Two of these hold a bag gripper's 45 mm wide rails below its mounting plate, which is 190 mm long in the rails' direction. An air cylinder beside the rail must pass under the plate. It rises 50.2 mm above the rail's top at both ends of its stroke, and its front end tips up to 56.6 mm in between; 65 mm is the most height available. Along the rail from the part's middle, M8 nuts wait in the rail at ±50 mm, and M8 screws come up through the rail at ±78 mm into the plate. An 8 mm dowel in the middle locates the plate, and a valve block hangs on the outer side by two M6 screws, 80 mm apart. Each carries 0.9 kN of weight and 1.2 kN of swing. Yearly need: 200.

The job is to keep a gap and pass screws through it, which a solid block does best. Aluminium bar, 44.45 × 60.3 mm, is sawn to 180 mm and drilled. It matches the rail's width, and its height leaves 3.7 mm over the cylinder where that tips up highest.

The screws into the rail go in from above, where the mounting plate will lie. Their heads are sunk 12 mm, so an 8 mm head ends 4 mm below the surface. Each rail and its spacer can thus be built up on a bench. The two outer holes are plain 9 mm clearance for the long screws that hang the whole gripper.

The dowel hole is 14 mm deep in the top face, so location does not depend on the screws' clearance. M6 threads for the valves are cut at mid-height. Both pieces get them, which leaves one part number.

CAD program (CadQuery, mm):

```python
"""Rail spacer."""

import cadquery as cq

PITCH = {3: 0.5, 4: 0.7, 5: 0.8, 6: 1, 8: 1.25, 10: 1.5, 12: 1.75, 16: 2, 20: 2.5}
CLEAR = {3: 3.4, 4: 4.5, 5: 5.5, 6: 6.6, 8: 9, 10: 11, 12: 13.5, 16: 17.5, 20: 22}
SINK = {6: 11, 8: 15, 10: 18, 12: 20, 16: 26}
SPACER_W, SPACER_L, SPACER_H, SPACER_SCREWS, SPACER_SINK, SPACER_DOWEL = 44.45, 180, 60.325, 50, 12, 14
HANGERS = 78  # two screws from below through each spacer hang the finished gripper on its mounting plate
VALVE_SCREWS = 40


def tapped(body, size, depth):
    """Feature: a blind thread, drilled two pitches deeper."""
    return body.cboreHole(size - PITCH[size], size, depth, depth + 2 * PITCH[size])


def counterbored(body, size, depth, sink):
    """Feature: a clearance hole with room for a cap screw's head."""
    return body.cboreHole(CLEAR[size], SINK[size], sink, depth)


spacer = cq.Workplane("XY").box(SPACER_W, SPACER_L, SPACER_H, centered=(True, True, False))

top = spacer.faces(">Z").workplane(origin=(0, 0, SPACER_H))
spacer = counterbored(top.pushPoints([(0, s * SPACER_SCREWS) for s in (-1, 1)]), 8, SPACER_H, SPACER_SINK)

spacer = (
    spacer.faces(">Z")
    .workplane(origin=(0, 0, SPACER_H))
    .pushPoints([(0, s * HANGERS) for s in (-1, 1)])
    .hole(CLEAR[8], SPACER_H)
    .faces(">Z")
    .workplane(origin=(0, 0, SPACER_H))
    .hole(8, SPACER_DOWEL)
)

side = spacer.faces("<X").workplane(origin=(-SPACER_W / 2, 0, SPACER_H / 2))
spacer = tapped(side.pushPoints([(s * VALVE_SCREWS, 0) for s in (-1, 1)]), 6, 14)

result = spacer
```
